Job: hold the bearing and the seal at the free end of a roller brush that sweeps wet, dusty glass.

Datum is the inner face of a 3 mm end plate; distances run from it toward the brush.

- End plate: a 23 mm hole on the brush axis, and three M4 screws on a 40 mm circle that come through from outside. The plate may serve as one stop for the bearing.
- Bearing: 28 mm outside, 8 mm wide, starting at the plate.
- Lip seal: 24 mm outside, 4 mm wide. It runs on a 16 mm ring that reaches from 8 to 14 mm.
- The brush's turning nose, 28 mm across, begins at 14 mm.
- The end plate is 60 mm wide.

Radial load is about 20 N at 336 rpm. Make 400 a year.

Bearing and seal must share one axis, so both seats are bored in one chucking from 6061 bar. The ring is then parted off, faced and tapped.

The bearing's seat is 28 mm across and 8.1 mm deep, open toward the end plate, which shuts the bearing in. Beyond it the bore steps down to 24 mm. That leaves a 2 mm shoulder for the outer ring, and the same bore holds the seal. The housing ends at 13 mm, 1 mm short of the turning nose, with the seal flush at its mouth.

The outside is 50 mm. At the three M4 threads this leaves 4 mm of metal toward the bearing and 3 mm toward the rim, ample for 20 N. The threads go right through, so no tap has to stop in a blind hole. Chamfers at both mouths lead the bearing and the seal in.

The model, in build123d:

```python
"""Bearing housing."""

import math
from build123d import *

HOUSING_D = 50
HOUSING_LIP = 5
HOUSING_PCD = 40
BEARING_D = 28
BEARING_W = 8
SEAL_D = 24


def polar(r, degrees):
    return r * math.cos(math.radians(degrees)), r * math.sin(math.radians(degrees))


def aim(at, z, x=None):
    """A place at `at` whose z points along z."""
    return Plane(origin=at, z_dir=z, x_dir=x).location


def holes(d, points, along, depth):
    """Holes of diameter d from each point, depth deep along a direction."""
    with Locations(*[aim(p, along) for p in points]):
        Cylinder(d / 2, depth, align=UP, mode=Mode.SUBTRACT)


def turned(*profile, mode=Mode.ADD):
    """A body of revolution about z through (radius, z)."""
    with BuildSketch(Plane.XZ) as section:
        Polygon(*profile, align=None)
    revolve(section.sketch, Axis.Z, mode=mode)


UP = (Align.CENTER, Align.CENTER, Align.MIN)
Z = Vector(0, 0, 1)
HOUSING_SCREWS = [polar(HOUSING_PCD / 2, 90 + 120 * k) for k in range(3)]


def bearing_housing(deep):
    """Seats on an end plate at z = 0, which shuts the bearing in; a lip seal closes it toward the brush."""
    r, seat, seal, top = HOUSING_D / 2, BEARING_D / 2, SEAL_D / 2, deep + HOUSING_LIP
    turned((seat + 0.5, 0), (r - 0.5, 0), (r, 0.5), (r, top - 1), (r - 1, top), (seal + 0.5, top), (seal, top - 0.5), (seal, deep + 0.1), (seat, deep + 0.1), (seat, 0.5))


with BuildPart() as housing:
    bearing_housing(BEARING_W)
    holes(4, [(x, y, 0) for x, y in HOUSING_SCREWS], Z, BEARING_W + HOUSING_LIP)

result = housing.part
```
